A bevel gear at the front of a robot's forearm has to stay there, with its bearing, when the wrist is pulled off; this part holds that bearing. Measured inward from the wrist's rear face, the wrist offers a 70 mm counterbore 4 mm deep, then a 62 mm bore down to 32 mm, with open room beyond. The bearing (25 × 47 × 12 mm) lies between 26 and 38 mm, a 47 mm sleeve fills the way behind it up to its own 70 mm flange, which lies flush in the forearm's face, and the gear's 40 mm hub turns just before it. Grease must not pass along the 62 mm bore, and the part must never keep the wrist from seating on the forearm. The gear pushes with under 100 N; 300 a year.

Loads are small and every surface is round, so I turn it from 6061-T6 bar. One 47 mm bore takes bearing and sleeve together and keeps them in line. It is cut with the part held on its finished outside, so that the two run true.

At the front a lip with a 42 mm hole holds the bearing's outer ring and clears the gear's hub by 1 mm all round. The lip leaves the bearing 0.2 mm of end play.

Outside, the body has 0.04 mm of play in the 62 mm bore, so the wrist slides off it. An O-ring groove seals it and keeps it from turning. Under the groove the wall is still 5.9 mm.

The rear flange is 3.7 mm thick in its 4 mm counterbore. The 0.3 mm left over keeps it off the sleeve's flange. The lip's 0.2 mm is the smaller gap and would close first, so the 34.2 mm from lip to flange is turned to ±0.05 mm. That leaves the parts round it 0.15 mm to stray before they keep wrist and forearm from meeting.

CAD program (CadQuery, mm):

```python
"""Pinion cartridge. It stays on the forearm, with both shafts and their mitre gears, when the wrist is drawn off.

Its front is z = 0, 41 mm inward from the wrist's rear face, and z runs toward that face."""

import cadquery as cq

FIT = 0.04
LEAD = 0.5  # lead-in of bores, spigots and shaft ends
END_PLAY = 0.2
B6005 = (25, 47, 12)
CORD = 2  # of the O-rings in grooves

KNUCKLE_NECK = 80  # the wrist's rear face, from the axis on which the wrist bends
NECK_PILOT = 70
BEARING_5_X, CARTRIDGE_D = 42, 62
NECK_STEP, CARTRIDGE_X = 4, BEARING_5_X - 3  # the depth of the wrist's counterbore, and the front of the cartridge from that same axis


def ring_groove(spigot, z):
    """For an O-ring on a spigot."""
    return (
        cq.Workplane("XY", origin=(0, 0, z))
        .circle(spigot / 2 + 1)
        .circle(spigot / 2 - 0.8 * CORD)
        .extrude(1.4 * CORD)
    )


CARTRIDGE_GAP = 0.3  # between its flange and the sleeve's, so that the wrist seats on the forearm and not on these two
CARTRIDGE_BODY, CARTRIDGE_LIP = KNUCKLE_NECK - NECK_STEP - CARTRIDGE_X, BEARING_5_X - END_PLAY - CARTRIDGE_X
CARTRIDGE_LONG = CARTRIDGE_BODY + NECK_STEP - CARTRIDGE_GAP

flange = (
    cq.Workplane("XY", origin=(0, 0, CARTRIDGE_BODY))
    .circle((NECK_PILOT - FIT) / 2)
    .extrude(CARTRIDGE_LONG - CARTRIDGE_BODY)
    .edges("%CIRCLE")
    .chamfer(LEAD)
)

result = (
    cq.Workplane("XY")
    .circle((CARTRIDGE_D - FIT) / 2)
    .extrude(CARTRIDGE_BODY)
    .faces("<Z")
    .edges()
    .chamfer(1)
    .union(flange)
    .faces(">Z")
    .workplane(origin=(0, 0, 0))
    .hole(42)
    .faces("<Z")
    .edges(cq.selectors.RadiusNthSelector(0))
    .chamfer(LEAD)
    .faces(">Z")
    .workplane(origin=(0, 0, 0))
    .hole(B6005[1], CARTRIDGE_LONG - CARTRIDGE_LIP)
    .faces(">Z")
    .edges(cq.selectors.RadiusNthSelector(0))
    .chamfer(1)
    .cut(ring_groove(CARTRIDGE_D, CARTRIDGE_BODY - 9))
)
```
